Design the plate that joins a palletizing robot's welded pedestal to a concrete floor; 300 are needed a year. Taking its centre as datum, four 152.4 mm square tube legs stand on it at x ±335, y ±300 mm and are welded down. A 12.7 mm thick rib runs outward from each leg along x for 190 mm. A cable post with a 50 mm wide foot is screwed on from above through two 9 mm holes at (-8, 48) and (-8, 76). The robot's worst acceleration puts an overturning moment of 41 kN m into the floor, in any direction, and M20 anchors take it. The plate may fill 1400 x 1100 mm, stands in a dry, dusty hall, and people walk past its edge.

The plate has to spread 41 kN m over its anchors and give the legs and ribs a flat seat to weld to. Mild steel S235 welds without preparation, and a laser cuts the outline and openings in one pass.

At 1260 x 900 mm it reaches 29 mm past the ribs. Eight anchor holes of Ø24 lie at x ±560, y ±130 and ±390, clear of the ribs. Tilting about a long edge, the outermost anchors see 15 kN each before the robot's weight helps, or 61 MPa in an M20.

Two windows of 180 x 400 mm take out about 21 kg. The 100 mm bridge left between them carries the cable post on two M8 threads, tapped through the 19 mm plate. The edges have a 1 mm chamfer for hands and shoes. The mill cuts them one half of the plate at a time.

The model, in FreeCAD:

```python
"""Floor plate."""

import FreeCAD as App
import Part
from FreeCAD import Vector

LEAD_IN = 0.5
ROUGH_BREAK = 1  # chamfers on cast or torch-cut edges
CLEAR = {3: 3.4, 4: 4.5, 5: 5.5, 6: 6.6, 8: 9, 10: 11, 12: 13.5, 16: 17.5, 20: 24}


def grid(xs, ys):
    return [(x, y) for x in xs for y in ys]


def both(*sizes):
    return [side * size for size in sizes for side in (-1, 1)]


FLOOR_W, FLOOR_D, FLOOR_R, FLOOR_T = 1260, 900, 30, 19.05
ANCHORS = grid(both(560), both(130, 390))
FLOOR_WINDOWS, FLOOR_WINDOW_SIZE = grid(both(140), [0]), (180, 400, 60)  # the bridge between them carries the cable post
CLIP_ASIDE = 8
POST_TAPS = grid([-CLIP_ASIDE], (48, 76))
POST_TAP_D = 8  # threads at their major diameter


def rounded_block(width, depth, radius, x=0, y=0):
    """A block of the plate's thickness, centred on (x, y), with rounded corners."""
    block = Part.makeBox(width, depth, FLOOR_T, Vector(x - width / 2, y - depth / 2, 0))
    corners = [e for e in block.Edges if abs(e.CenterOfMass.z - FLOOR_T / 2) < 0.01]
    return block.makeFillet(radius, corners)


def break_edges(plate, size):
    """Chamfers the outline and the windows of a plate on both faces."""
    edges = [e for e in plate.Edges if abs(e.CenterOfMass.z - FLOOR_T / 2) > FLOOR_T / 4]
    return plate.makeChamfer(size, edges)


def drill(plate, d, spots):
    """Plain holes through the plate."""
    return plate.cut([Part.makeCylinder(d / 2, FLOOR_T + 2, Vector(x, y, -1)) for x, y in spots])


def drill_chamfered(plate, d, spots):
    """Holes through the plate with a lead-in at the top."""
    lead_ins = [Part.makeCone(d / 2, d / 2 + LEAD_IN, LEAD_IN, Vector(x, y, FLOOR_T - LEAD_IN)) for x, y in spots]
    return drill(plate, d, spots).cut(lead_ins)


def floor_plate_blank():
    blank = rounded_block(FLOOR_W, FLOOR_D, FLOOR_R)
    return blank.cut([rounded_block(*FLOOR_WINDOW_SIZE, x, y) for x, y in FLOOR_WINDOWS])


plate = floor_plate_blank()
plate = break_edges(plate, ROUGH_BREAK)
plate = drill_chamfered(plate, CLEAR[20], ANCHORS)
plate = drill(plate, POST_TAP_D, POST_TAPS)

result = plate
Part.show(result)
```
